The deck of a small robot turns because a pinion on its gearbox walks round a fixed gear. Design that pinion; heights are in mm from the top of the fixed gear's flange.
1. Fixed gear: acetal, 70 teeth, module 0.8, 20 degrees, shifted in by 0.3 module, with an addendum of 1 module and roots 1.4 modules deep; teeth from 0 to 5.5, each 0.1 thinner than standard.
2. Centres: 32.8, which play can change by 0.25 either way. The mesh must not jam or lose contact.
3. Shaft: 2 mm, knurled, coming down from a 3 mm shoulder at 6.8. The gearbox's bearing ends at 7.2.
4. The gearbox is fitted from above with the pinion on it, through a 12.2 hole.
5. Tooth load up to 15 N, both ways, at 57 rpm or less, greased.
6. 50,000 a year, pressed on without measuring.

With module 0.8, centres of 32.8 mm leave 2 × 32.8 / 0.8 - 70 = 12 teeth. They are shifted out by 0.3 module, which matches the fixed gear and strengthens the roots.

Play in the centres is the main problem. The teeth have a full addendum of one module and roots 1.4 modules deep. The tips clear the roots by 0.32 mm. These teeth too are 0.1 mm thin, which makes 0.2 mm of backlash, and centres 0.25 mm closer take 0.18 mm of it. With centres 0.25 mm further apart, the contact ratio is still 1.2. The tip diameter is 11.7 mm and passes the 12.2 mm hole.

Pressed up to the shoulder, its 6.3 mm length covers 5 mm of the fixed teeth. With a tooth factor of 0.25 the root stress is 15 / (5 × 0.8 × 0.25) = 15 MPa, which is easy for acetal. The bore is 2 per cent tight on the knurl.

The model, in build123d:

```python
"""Slew pinion."""

import math
from functools import cache
from build123d import *

DRAFT = 0.6  # degrees
PRESS = 0.02  # interference of acetal on a knurled steel shaft, as a share of its diameter: 47 MPa round the bore
GRIP = 10
SHAFT_D = 2
MODULE, RING_MODULE = 0.5, 0.8
SHIFT, ADDENDUM, DEDENDUM, BACKLASH = 0.3, 0.9, 1.25, 0.08  # in modules; pinions are shifted out, wheels in
RING_FORM = (1, 1.4, 0.13)  # the last three for the slew mesh: with its centres 0.25 off, it keeps some backlash and a contact ratio of 1.2
SLEW_PINION_Z = 12
SLEW_PINION_L = 6.3


def polar(radius, angle, centre=(0, 0)):
    return centre[0] + radius * math.cos(math.radians(angle)), centre[1] + radius * math.sin(math.radians(angle))


def lean(height):
    return abs(height) * math.tan(math.radians(DRAFT))


def tight(d):
    """The bore of an acetal hub that is pressed on a shaft of d."""
    return d * (1 - PRESS)


def outline(*corners):
    with BuildSketch(mode=Mode.PRIVATE) as shape:
        Polygon(*corners, align=None)
    face = shape.face()
    return Sketch([face if face.normal_at().Z > 0 else -face])


def teeth(count, module=MODULE, shift=-SHIFT, form=(ADDENDUM, DEDENDUM, BACKLASH)):
    """An involute gear outline, 20 degrees, with a tooth on +x."""
    pressure, pitch, (addendum, dedendum, backlash) = math.radians(20), module * count / 2, form
    base, tip, root = pitch * math.cos(pressure), pitch + module * (addendum + shift), pitch - module * (dedendum - shift)
    involute = lambda a: math.tan(a) - a
    half = lambda r: math.degrees((math.pi / 2 + 2 * shift * math.tan(pressure) - backlash) / count + involute(pressure) - involute(math.acos(min(base / r, 1))))
    foot = base if base > root + 0.1 * module else root
    flank = [foot, 0.6 * foot + 0.4 * tip, tip]
    with BuildSketch(mode=Mode.PRIVATE) as shape:
        with BuildLine() as line:
            for way in (1, -1):
                ThreePointArc(*(polar(r, way * half(r)) for r in flank))
                if foot > root:
                    Line(polar(root, way * half(foot)), polar(foot, way * half(foot)))
            CenterArc((0, 0), tip, -half(tip), 2 * half(tip))
            CenterArc((0, 0), root, half(foot), 360 / count - 2 * half(foot))
            add([edge.rotate(Axis.Z, k * 360 / count) for edge in line.edges() for k in range(1, count)])
        make_face()
    face = shape.face()
    return Sketch([face if face.normal_at().Z > 0 else -face])


def bore(d, mouth, end):
    """A bore along z with a lead-in at its mouth, in the part being built. A long one is drafted, and has d in its middle."""
    r, inside, taper = d / 2, mouth + math.copysign(0.3, end - mouth), lean(end - mouth) / 2 if abs(end - mouth) > GRIP else 0
    revolve(Plane.XZ * outline((0, mouth), (r + taper + 0.17, mouth), (r + taper, inside), (r - taper, end), (0, end)), Axis.Z, mode=Mode.SUBTRACT)


@cache
def make_slew_pinion():
    """Pressed up to the lower shoulder of the slew shaft. Its lower end is z = 0 here, and lies 0.5 above the fixed gear's flange."""
    with BuildPart() as gear:
        extrude(teeth(SLEW_PINION_Z, RING_MODULE, SHIFT, RING_FORM), SLEW_PINION_L)
        bore(tight(SHAFT_D), SLEW_PINION_L, 0)
    return gear.part


result = make_slew_pinion()
```
